The air valves of a robot arm ride in a box behind its elbow. This part is the box's floor, and everything else hangs on it. Take positions from the centre of the four mounting pads, and heights from their tops.

- Pads: M6 threads, 40 mm apart fore and aft, 92 across.
- A hood comes down over it. Its inner faces lie 36 ahead, 101 right and 105 left. It takes M4 screws from the front, 93 right and 97 left, 11 high.
- A lid closes the rear at 106 behind, with M4 screws 91 right, 2 left and 95 left, 11 high.
- The valve block stands 60 behind and 4 left, on two M4, 72 mm apart across the box.
- Nobody can hold a nut inside once the box is shut.
- The full box weighs about 4 kg.
- 1,500 a year.

Screws come in from the front and the rear, so the floor needs something upright at both ends to take them. It is a tray of 2 mm DC01 with a lip folded up front and back, each 17 mm high overall. Pressed-in M4 nuts sit in 5.4 mm holes: three in the rear lip, two in the front one and two in the floor for the valves. No loose nut is needed, provided that these grip, and that settles the steel: ordinary pressed-in nuts take sheet up to about 150 HB. DC01 is softer than that, while S355 this thin runs from about 150 to 200.

The nuts in the lips sit only 6 mm from the top edge, and the front two also 6 mm from the lip's ends, where such nuts want about 7. A higher rear lip could meet the nuts of the lid's fittings, and a longer front one the bends in the hood's corners. So the lips keep their size, and a stop in the press tool backs those edges while the nuts go in, or they would bulge.

The floor is 205.4 mm wide, 0.3 clear of the hood on each side, so the hood slides down over it. The front lip stops 2 mm short of the hood's sides.

It overhangs the rear pads by 86 mm. Even with all 4 kg at the rear edge, that is 39 × 0.086 = 3.4 N m. Through the two 6.6 mm screw holes the section keeps 128 mm³, so it sees 26 MPa. DC01 yields at 140 or more, five times that, which leaves plenty for shaking. It is powder-coated.

CAD program (build123d, mm):

```python
"""Valve box floor.

x runs forward, y to the left and z up. The centre of the four pads, at their tops, is at (-16, -4, 82).
"""

import math
from collections import namedtuple
from build123d import *

CLEARANCE = {3: 3.4, 4: 4.5, 5: 5.5, 6: 6.6, 8: 9, 10: 11, 12: 13.5}  # ISO 273, medium
COUNTERBORE = {3: 6, 4: 8, 5: 9.5, 6: 11, 8: 15, 10: 19, 12: 20}
LEAD_IN = 0.5  # chamfer on seats, pilots and shaft ends
SQUEEZED, GROOVE_W = 0.8, {1.5: 2, 2: 2.5}  # an O-ring's room as a share of its cord; cord: width of its groove
MARK_W = 1
DRILL_POINT = 140
SHEET = 2  # DC01, soft enough for pressed-in nuts
CLINCH_HOLE = 5.4
WAYS = {"+X": (1, 0, 0), "-X": (-1, 0, 0), "+Y": (0, 1, 0), "-Y": (0, -1, 0), "+Z": (0, 0, 1), "-Z": (0, 0, -1)}
Holes = namedtuple("Holes", "kind way level spots steps pitch", defaults=[0])
Step = namedtuple("Step", "d depth fit", defaults=[""])  # fit: a seat's tolerance


def at_angles(across, angles, centre=(0, 0)):
    return [(centre[0] + across / 2 * math.cos(math.radians(a)), centre[1] + across / 2 * math.sin(math.radians(a))) for a in angles]


def grid(first, second):
    return [(a, b) for a in first for b in second]


def clear(way, level, spots, size, depth, sunk=0):
    return Holes("drill", way, level, spots, [*([Step(COUNTERBORE[size], sunk)] if sunk else []), Step(CLEARANCE[size], depth + 0.5)])


def drilled(way, level, spots, d, depth):
    return Holes("drill", way, level, spots, [Step(d, depth)])


def clinched(way, level, spots):
    """Holes for M4 nuts that are pressed into a sheet from its back."""
    return drilled(way, level, spots, CLINCH_HOLE, SHEET)


CENTRE = (0, 0)
BOX_Z = (82, 232)
BOX_FEET = grid((-36, 4), (-50, 42))
BOX_X, BOX_Y, BOX_LIP = (-122, 22), (-107, 103), 16
LID_SCREWS = grid((BOX_Y[0] + 12, sum(BOX_Y) / 2, BOX_Y[1] - 12), (BOX_Z[0] + 11, BOX_Z[1] - 11))
HOOD_SCREWS = grid((BOX_Y[0] + 10, BOX_Y[1] - 10), [BOX_Z[0] + 11])
VALVE_SCREWS = grid([-76], (-36, 36))


def point(axis, level, a, b):
    return {"X": (level, a, b), "Y": (a, level, b), "Z": (a, b, level)}[axis[-1]]


def seat(way, level, spot=CENTRE, spin=0):
    """The place of a piece that stands on a face, with its z along the way."""
    return Plane(point(way, level, *spot), x_dir=(0, 1, 0) if way[1] == "X" else (1, 0, 0), z_dir=WAYS[way]).location * Rot(0, 0, spin)


def plane(axis, level):
    return {"X": Plane.YZ, "Y": Plane.XZ, "Z": Plane.XY}[axis].offset(-level if axis == "Y" else level)


def outline(axis, level, points, radius=0):
    """A sketch of a polygon with round corners; a third number in a point is that corner's own radius."""
    with BuildSketch(plane(axis, level)) as sketch:
        Polygon(*[p[:2] for p in points], align=None)
        radii = [p[2] if len(p) > 2 else radius for p in points]
        for r in sorted(set(radii) - {0}):
            fillet([sketch.vertices().sort_by_distance((*p[:2], 0))[0] for p, own in zip(points, radii) if own == r], r)
    return sketch.sketch


def beside(path, by, closed=False):
    """The path moved to its left."""
    moved = []
    for k, p in enumerate(path):
        legs = [(path[k - 1], p)] * (closed or k > 0) + [(p, path[(k + 1) % len(path)])] * (closed or k < len(path) - 1)
        normals = [Vector(a[1] - b[1], b[0] - a[0]).normalized() for a, b in legs]
        mitre = (normals[0] + normals[-1]) * (by / (1 + normals[0].dot(normals[-1])))
        moved.append((p[0] + mitre.X, p[1] + mitre.Y, *p[2:]))
    return moved


def prism(axis, start, end, points, radius=0, mode=Mode.ADD):
    extrude(outline(axis, min(start, end), points, radius), abs(end - start), dir=WAYS["+" + axis], mode=mode)


def spin(points, radius=0, mode=Mode.ADD):
    """Revolves (r, z) points about z."""
    revolve(outline("Y", 0, points, radius), Axis.Z, mode=mode)


def wrap(circles, by=0):
    """Start, middle and end of each arc of a line that is wrapped round the circles, so far outside them."""
    if len(circles) == 1:
        circles, normals = circles * 2, [0, 180]
    else:
        normals = [math.degrees(math.atan2(q[1] - p[1], q[0] - p[0]) - math.acos((p[2] - q[2]) / math.dist(p[:2], q[:2]))) for p, q in zip(circles, circles[1:] + circles[:1])]
    return [at_angles(2 * (r + by), [first, first + (last - first) % 360 / 2, last], (a, b)) for (a, b, r), first, last in zip(circles, normals[-1:] + normals, normals)]


def wrapped(axis, level, circles, by=0):
    arcs = wrap(circles, by)
    with BuildSketch(plane(axis, level)) as sketch:
        with BuildLine():
            for arc, following in zip(arcs, arcs[1:] + arcs[:1]):
                ThreePointArc(*arc)
                if len(circles) > 1:
                    Line(arc[-1], following[0])
        make_face()
    return sketch.sketch


def band(way, level, circles, inner, outer, height):
    """A closed strip that follows the wrapped line."""
    with BuildPart() as strip:
        extrude(wrapped(way[1], level, circles, outer), height, dir=WAYS[way])
        extrude(wrapped(way[1], level, circles, inner), height, dir=WAYS[way], mode=Mode.SUBTRACT)
    return strip.part


def engraving(mark):
    with BuildPart() as line:
        extrude(wrapped(mark.way[1], mark.level, [(*spot, MARK_W / 2) for spot in (mark.start, mark.end)]), mark.depth, both=True)
    return line.part


def drill(*patterns):
    cuts = [band(g.way, g.level, g.circles, -GROOVE_W[g.cord] / 2, GROOVE_W[g.cord] / 2, -SQUEEZED * g.cord) for g in patterns if g.kind == "groove"]
    cuts += [engraving(mark) for mark in patterns if mark.kind == "mark"]
    for holes in [h for h in patterns if isinstance(h, Holes)]:
        points, top = [(0, 0)], 0
        for d, depth, lead in holes.steps:
            points += [(d / 2 + LEAD_IN, -top), (d / 2, -top - LEAD_IN)] if lead else [(d / 2, -top)]
            points.append((d / 2, -depth))
            top = depth
        tip = 0 if holes.kind == "bore" else d / 2 / math.tan(math.radians(DRILL_POINT / 2))
        with BuildPart() as hole:
            spin(points + [(0, -top - tip)])
        cuts += [seat(holes.way, holes.level, spot) * hole.part for spot in holes.spots]
    if cuts:
        add(cuts, mode=Mode.SUBTRACT)


def fold(axis, start, end, path, thickness=SHEET):
    """Sheet bent along a middle line, at an inside radius of one thickness."""
    turns = [0, *[math.copysign(1, (b[0] - a[0]) * (c[1] - b[1]) - (b[1] - a[1]) * (c[0] - b[0])) for a, b, c in zip(path, path[1:], path[2:])], 0]
    left, right = ([(*p, (1 if t == side else 2) * thickness * abs(t)) for p, t in zip(beside(path, side * thickness / 2), turns)] for side in (1, -1))
    prism(axis, start, end, left + right[::-1])


# The press tool backs the lips' edges while their nuts go in
FLOOR_HOLES = [clinched("-X", BOX_X[0], LID_SCREWS[::2]), clinched("+Z", BOX_Z[0] + SHEET, VALVE_SCREWS), clinched("+X", BOX_X[1] - SHEET, HOOD_SCREWS)]

z, rear, front = BOX_Z[0] + 1, BOX_X[0] + 1, BOX_X[1] - SHEET - 1
with BuildPart() as floor:
    fold("Y", BOX_Y[0] + SHEET + 0.3, BOX_Y[1] - SHEET - 0.3, [(front - 3, z), (rear, z), (rear, z + BOX_LIP)])
    fold("Y", BOX_Y[0] + 4, BOX_Y[1] - 4, [(front - 20, z), (front, z), (front, z + BOX_LIP)])
    drill(clear("+Z", BOX_Z[0] + SHEET, BOX_FEET, 6, SHEET), *FLOOR_HOLES)

result = floor.part
```
